Belt tensioners leave the factory wound up, and this part holds the arm against its spring until the fitter has laid the belt and pulls it out by hand or with pliers. It passes through 4.2 mm holes in two aluminium lugs, one on the base from 34 to 44 mm above the engine bracket and one on the arm from 45 to 59.5 mm. The spring's 25 Nm acts on it at 35 mm from the pivot, and it is drawn away from the bracket. It may see months of damp storage, and 50,000 are used a year, once each.

The spring loads the pin across the 1 mm gap between the lugs with 25 Nm / 35 mm = 714 N. A 4 mm pin then sees 57 MPa in shear, which is little for C45 steel, and it slides freely in the 4.2 mm holes.

Nothing else has to hold it: the spring's load grips it, and it comes free when the fitter eases the arm back. So it can be a plain piece of wire, cut to length, with no head or ring.

It is 56 mm long. The two lugs and their gap take 25.5 mm of that, and 12.5 mm stands out at the front to be gripped. Both ends have 0.4 mm chamfers, which help it find the second hole. Zinc plating keeps it from rusting in storage.

CAD program (FreeCAD, mm):

```python
"""Locking pin. Z = 0 is its rear end, 16 mm above the engine bracket; Z points away from the bracket."""

import FreeCAD as App
import Part
from FreeCAD import Vector

PIN_D = 4
PIN_L = 56
PIN_CHAMFER = 0.4

pin = Part.makeCylinder(PIN_D / 2, PIN_L, Vector(0, 0, 0), Vector(0, 0, 1))
rims = [e for e in pin.Edges if isinstance(e.Curve, Part.Circle)]
result = pin.makeChamfer(PIN_CHAMFER, rims)

Part.show(result)
```
